- One of the two discs that make up the front wheel of a rubber-padded track.
- The track's inner face runs on a 95 mm circle.
- The pair is 36 mm wide, with an 8 mm way between the discs for the track's guide horns.
- The disc sits on a knurled aluminium cup: 25 mm across and 14 mm long, with a 27 x 1.5 mm flange at the outer face. A 27 mm collar shuts it in on the inner side.
- The cup holds the bearing.
- Load: up to 550 N radially, when braking hard with the robot's weight on one track.
- Outdoors, in mud, water and grit.
- 600 a year.

At 600 a year, and with a shape made of rim, web and ribs, moulding suits this disc. PA6-GF30 takes the load and stands up to grit.

The disc is 14 mm wide, which leaves the horns their 8 mm. The web is 3.5 mm thick and the rim 3 to 3.5 mm, so they cool much alike. Six windows leave spokes at least 9.3 mm wide, each with a 2.5 mm rib behind it. If one spoke took the full 550 N, it would see 550 / (9.3 x 3.5) = 17 MPa without counting its rib. The windows also let mud out of the horns' way.

Rim, hub, ribs and windows have 1° to 1.4° of draft, so a plain two-plate mould will do. A moulded bore is too inexact for a press fit, so the hub is bored afterwards to 24.92 mm for the 25 mm cup. The knurl then bites in and stops the disc from turning on it. The face is dished by 0.5 mm inside the rim.

CAD program (CadQuery, mm):

```python
"""Idler disc."""

import math
import cadquery as cq

IDLER_D = 95
WHEEL_W = 36  # over a pair of discs
HORN_WAY = 8  # between them
DISC_WALL = 3.5
DISC_RIB, DISC_RIB_H = 2.5, 7
DISC_DRAFT = 1
DISC_WINDOWS = 6
IDLER_WINDOW = (30, 41, 42)
DISC_DISH = 0.5  # of the face, inside the rim
HUB_D = 31
DISC_L = (WHEEL_W - HORN_WAY) / 2
CUP_FLANGE_D, CUP_FLANGE_T = 27, 1.5
CUP_D = 25
DISC_GRIP = 0.08  # on the cup, before its knurl adds 0.4 that the nylon's swelling cannot undo


def tan(degrees):
    return math.tan(math.radians(degrees))


def step(point, heading, length):
    """The point that lies a length away in the sketch; headings are degrees from +X toward +Y."""
    return (point[0] + length * math.cos(math.radians(heading)), point[1] + length * math.sin(math.radians(heading)))


def half_section(corners):
    """Half of a round piece's section, from (radius, height) corners."""
    return cq.Workplane("XZ").polyline(corners).close()


DISC_SEAT = (CUP_D - DISC_GRIP) / 2
DISC_BORE = [(CUP_FLANGE_D / 2 + 0.1, DISC_DISH), (CUP_FLANGE_D / 2 + 0.1, CUP_FLANGE_T), (DISC_SEAT, CUP_FLANGE_T), (DISC_SEAT, DISC_L)]
DISC_WEB = DISC_DISH + DISC_WALL  # its back


def disc_face(diameter):
    """From the dished face's edge to the rim."""
    return [(diameter / 2 - DISC_WALL - DISC_DISH, DISC_DISH), (diameter / 2 - DISC_WALL, 0)]


def window_outline(near, far, angle, growth):
    """A window's rounded outline, grown evenly on all sides."""
    inner, outer = near + 0.2 - growth, far + growth
    inner_heading = angle / 2 + math.degrees(math.asin(growth / inner))
    outer_heading = angle / 2 + math.degrees(math.asin(growth / outer))
    return (
        cq.Sketch()
        .segment(step((0, 0), -inner_heading, inner), step((0, 0), -outer_heading, outer))
        .arc((outer, 0), step((0, 0), outer_heading, outer))
        .segment(step((0, 0), inner_heading, inner))
        .arc((inner, 0), step((0, 0), -inner_heading, inner))
        .assemble()
        .vertices()
        .fillet(2 + growth)
        .reset()
    )


diameter = IDLER_D
window = IDLER_WINDOW

near, far, angle = window
r, draft = diameter / 2, DISC_L * tan(DISC_DRAFT)
disc = half_section([
    *disc_face(diameter), (r, 0), (r - draft, DISC_L), (r - DISC_WALL + draft, DISC_L), (r - DISC_WALL, DISC_WEB),
    (HUB_D / 2, DISC_WEB), (HUB_D / 2 - draft, DISC_L), *DISC_BORE[::-1]]).revolve(360, (0, 0, 0), (0, 1, 0))

ribs = (  # behind the spokes
    cq.Workplane("XY", origin=(0, 0, DISC_WEB))
    .polarArray((HUB_D / 2 + r - DISC_WALL) / 2 + 0.1, 180 / DISC_WINDOWS, 360, DISC_WINDOWS)
    .rect(r - DISC_WALL - HUB_D / 2 + 2.4, DISC_RIB)
    .extrude(DISC_RIB_H, taper=DISC_DRAFT)
)
disc = disc.union(ribs)

front = window_outline(near, far, angle, 0)
back = window_outline(near, far, angle, DISC_WEB * tan(DISC_DRAFT))
opening = cq.Workplane("XY").placeSketch(front, back.moved(cq.Location(cq.Vector(0, 0, DISC_WEB)))).loft()
for i in range(DISC_WINDOWS):
    disc = disc.cut(opening.rotate((0, 0, 0), (0, 0, 1), i * 360 / DISC_WINDOWS))

result = disc
```
